This beam carries the cutting head of a stone saw across a 3.2 m slab, and 60 are needed a year. It hangs between two vertical steel webs 4660 mm apart, each with six M16 bolts and two 16 mm dowels. On its front lie two size 35 profile rails, 107 mm above and below the datum line, and above them a rack whose base is at 158 mm. Between the rails, near each end, a stop block for the carriage takes two M8 screws. Behind the rack, a strip that the bellows slide on takes nine M6 screws. On its back, five brackets carry the drive line, each with two M12 bolts.

The head with its carriage weighs 525 kg and hangs about 0.35 m before the beam's middle. The cut pushes with up to 800 N, a metre below it. Cuts must be straight within 1 mm over 3 m. Long planing is too dear, so rails, rack, stop blocks, brackets and webs may be bedded on 6 mm of poured resin.

Twist decides the section: 525 kg at 0.35 m is 1.8 kNm, and a metre of lever turns every bit of it into a bowed cut. A closed box about 240 mm deep and 275 mm high resists this. An open-backed beam with the same walls would be dozens of times softer.

Grey iron cast in sand gives that box in one piece. Seven cores form the cells. The six cross walls between them are 56 mm thick, and five of them lie where the bracket bolts need thread. The cores leave by 100 mm windows in the back, small enough to keep the box nearly closed.

Walls are 18 mm. The front is 28 mm, for the M8 threads of rails and rack, and rises as a lip to 182 mm behind the rack. The ends are 44 mm for the M16 bolts. The mould parts behind the front wall, with 1.5 degrees of draft. Only the top and bottom have it. The ends are square, and 210 mm of upright face behind the parting would tear the sand as the pattern is lifted. Draft there would take 5.5 mm off each end at the back, and nearly double the resin under the webs. So a flat outside core forms the whole of each end, and the pattern carries a drafted print for it. With these two, each mould takes nine cores. At 4648 mm long, the casting leaves 6 mm at each end for resin, so it needs only drilling, tapping and, for the four dowels, reaming.

The part in build123d (millimetres):

```python
"""Bridge. A closed box of cored cells, for the cut twists it from far below.

The origin is on the datum line, midway between the webs, in the plane that the rails seat on.
The iron begins 6 mm behind that plane, and +y points to the back.
"""

import math
from build123d import *

X = Vector(1, 0, 0)
Y = Vector(0, 1, 0)
SIDES = (-1, 1)


def grid(xs, ys, zs):
    """Points at every x, y and z; each is a number or several."""
    xs, ys, zs = (v if isinstance(v, (tuple, list)) else (v,) for v in (xs, ys, zs))
    return [Vector(x, y, z) for x in xs for y in ys for z in zs]


def both(size):
    return -size, size


def row(count, pitch):
    return [(k - (count - 1) / 2) * pitch for k in range(count)]


PITCH = {3: 0.5, 4: 0.7, 5: 0.8, 6: 1, 8: 1.25, 10: 1.5, 12: 1.75, 16: 2, 20: 2.5, 24: 3}
CORE = {3: 2.5, 4: 3.3, 5: 4.2, 6: 5, 8: 6.8, 10: 8.5, 12: 10.2, 16: 14, 20: 17.5, 24: 21}
X_STROKE = 3680
X_MIDDLE = -90
RAIL_PITCH = 80
RAIL_HOLES = {"X": 52, "Y": 37, "Z": 11}
SHIM = 6
RACK_HOLE_Z = 9
RACK_PITCH = 125
RACK_HOLES = {"X": 30, "Y": 23}
BUFFER = 20
STOP_HOLES = grid((25, 47), 0, 0)
WEB_X = 2330
WEB_T = 20
GUIDE_Z = 1645
X_RAILS = both(107)
BRIDGE_PARTING, BRIDGE_DEPTH = 34, 250
BRIDGE_BACK, BRIDGE_HALF = BRIDGE_DEPTH - SHIM, WEB_X - SHIM
BRIDGE_Z, BRIDGE_LIP, BRIDGE_WALL, BRIDGE_END = (-145, 130), 182, 18, 44
BRIDGE_DRAFT, BRIDGE_WINDOW = 1.5, 100
BRIDGE_BOSSES, BRIDGE_BOSS = (-2106, -1106, -106, 106, 1106, 2106), 56
BRIDGE_END_HOLES, BRIDGE_DOWELS, BRIDGE_DOWEL = grid(0, (60, 130, 200), (-95, 80)), grid(0, (60, 200), 30), (16, 50)
X_RACK_Z = 1803
X_PINION_X = -60
X_STRIKER = 140
X_STOP = X_STROKE / 2 + X_STRIKER + BUFFER
X_RACK_X = X_MIDDLE + X_PINION_X
BRACKET_BOLT = 50
BRACKET_XS = [x + BRACKET_BOLT for x in BRIDGE_BOSSES if x != BRIDGE_BOSSES[3]]
BRACKET_HOLE_ZS = (1550, 1720)
X_BELLOWS_Z = (1478, 1885)
X_PLEAT = 42
X_CLOTH = 3
RUNNER_TOP = X_BELLOWS_Z[1] - X_PLEAT - X_CLOTH - 0.5
RUNNER_HOLES = grid([X_RACK_X + x for x in row(9, 4 * RACK_PITCH)], 0, -25)


def along(point, way):
    return Location(Plane(origin=point, z_dir=way))


def frame_of(origin, x_dir, z_dir):
    return Location(Plane(origin, x_dir=x_dir, z_dir=z_dir))


def boss(points, way, d, length, mode=Mode.ADD):
    with Locations(*[along(p, way) for p in points]):
        Cylinder(d / 2, length, align=(Align.CENTER, Align.CENTER, Align.MIN), mode=mode)


def drill(points, way, d, depth):
    boss(points, way, d, depth, Mode.SUBTRACT)


def stepped_holes(points, way, wide, step, narrow, depth):
    tool = Solid.revolve(turned([(0, 0), (wide / 2, 0), (wide / 2, step), (narrow / 2, step), (narrow / 2, depth), (0, depth)]), 360, Axis.Z)
    with Locations(*[along(p, way) for p in points]):
        add(tool, mode=Mode.SUBTRACT)


def tap(points, way, m, depth):
    """A blind tapped hole, with its core drilled three pitches deeper."""
    stepped_holes(points, way, m, depth, CORE[m], depth + math.ceil(3 * PITCH[m]))


def moved(points, x=0, y=0, z=0):
    return [Vector(p) + Vector(x, y, z) for p in points]


def path(points, close=False):
    """Lines through (u, v) or (u, v, corner radius)."""
    corners, turns = [Vector(p[0], p[1]) for p in points], []
    for k, (corner, p) in enumerate(zip(corners, points)):
        radius = p[2] if len(p) > 2 else 0
        back, on = ((corners[j % len(corners)] - corner).normalized() for j in (k - 1, k + 1))
        half = math.radians(back.get_angle(on)) / 2
        reach = radius / math.tan(half) if radius else 0
        middle = corner + (back + on).normalized() * (radius / math.sin(half) - radius) if radius else None
        turns.append((corner + back * reach, middle, corner + on * reach))
    edges = []
    for k, (start, middle, end) in enumerate(turns):
        if middle is not None:
            edges.append(Edge.make_three_point_arc(start, middle, end))
        following = turns[(k + 1) % len(turns)][0]
        if (close or k + 1 < len(turns)) and (following - end).length > 1e-6:
            edges.append(Edge.make_line(end, following))
    return Wire(edges)


def outline(plane, points):
    return plane * Face(path(points, close=True))


def turned(points):
    """Half section of a round piece, as (radius, z)."""
    return outline(Plane.XZ, points)


def slot(plane, length, width):
    with BuildSketch(plane) as sketch:
        SlotOverall(length, width) if length > width else Circle(width / 2)
    return sketch.sketch


def rail_holes(axis, z=0):
    return grid(row(RAIL_HOLES[axis], RAIL_PITCH), 0, z)


def rack_holes(axis, y=0):
    return grid(row(RACK_HOLES[axis], RACK_PITCH), y, RACK_HOLE_Z)


def bridge_cells():
    """Ends of each cell between the cross walls, and the places of the windows in its back."""
    walls = [(-BRIDGE_HALF, 2 * BRIDGE_END), *((x, BRIDGE_BOSS) for x in BRIDGE_BOSSES), (BRIDGE_HALF, 2 * BRIDGE_END)]
    ends = [(a + wa / 2, b - wb / 2) for (a, wa), (b, wb) in zip(walls, walls[1:])]
    return [(a, b, [(a + b) / 2 + x for x in row(2 if b - a > 500 else 1, 500)]) for a, b in ends]


def make_bridge_core(a, b, windows, rear):
    """One cell, with its windows carried on to rear."""
    (low, high), back = BRIDGE_Z, BRIDGE_BACK - BRIDGE_WALL
    lean = (back - BRIDGE_PARTING) * math.tan(math.radians(BRIDGE_DRAFT))
    with BuildPart() as core:
        extrude(outline(Plane.YZ.offset(a), [(BRIDGE_PARTING, low + BRIDGE_WALL), (back, low + BRIDGE_WALL + lean), (back, high - BRIDGE_WALL - lean), (BRIDGE_PARTING, high - BRIDGE_WALL)]), b - a, dir=X)
        fillet(core.edges(), 12)
        for x in windows:
            extrude(slot(Plane((x, back, (low + high) / 2), x_dir=X, z_dir=Y), BRIDGE_WINDOW, BRIDGE_WINDOW), rear - back, taper=2)
    return core.part


def x_stops():
    return [Pos(X_MIDDLE + s * X_STOP, 0, 0) * Rot(90, 0, 0) * Rot(0, 0, 90 - s * 90) for s in SIDES]


X_RAIL_PLACES = [frame_of((X_MIDDLE, 0, z), X, -Y) for z in X_RAILS]


def make_bridge_body():
    """The outside of the casting, parted behind the front wall. Its ends have no draft, as a flat outside core forms each."""
    (low, high), lean = BRIDGE_Z, math.tan(math.radians(BRIDGE_DRAFT))
    front, back = (BRIDGE_PARTING - SHIM) * lean, (BRIDGE_BACK - BRIDGE_PARTING) * lean
    with BuildPart() as part:
        extrude(outline(Plane.YZ, [(SHIM, low + front, 3), (BRIDGE_PARTING, low), (BRIDGE_BACK, low + back, 5), (BRIDGE_BACK, high - back, 5), (BRIDGE_PARTING, high, 5),
                                   (BRIDGE_PARTING, BRIDGE_LIP), (SHIM, BRIDGE_LIP - front, 3)]), BRIDGE_HALF, both=True)
    return part.part


cores = [make_bridge_core(*cell, BRIDGE_DEPTH) for cell in bridge_cells()]
with BuildPart() as part:
    add(make_bridge_body())
    add(cores, mode=Mode.SUBTRACT)
    rails = [(at * Pos(p)).position for at in X_RAIL_PLACES for p in rail_holes("X")]
    rack = moved(rack_holes("X"), x=X_RACK_X, z=X_RACK_Z - GUIDE_Z)
    tap(moved(rails + rack + [(at * Pos(p)).position for at in x_stops() for p in STOP_HOLES], y=SHIM), Y, 8, 22)
    tap(moved(RUNNER_HOLES, y=BRIDGE_PARTING, z=RUNNER_TOP - GUIDE_Z), -Y, 6, 13)
    tap(grid([x - BRACKET_BOLT for x in BRACKET_XS], BRIDGE_BACK, [z - GUIDE_Z for z in BRACKET_HOLE_ZS]), -Y, 12, 28)
    for s in SIDES:
        tap(moved(BRIDGE_END_HOLES, x=s * BRIDGE_HALF), -X * s, 16, 34)
        drill(moved(BRIDGE_DOWELS, x=s * BRIDGE_HALF), -X * s, BRIDGE_DOWEL[0], BRIDGE_DOWEL[1] - WEB_T - SHIM + 8)

result = part.part
```
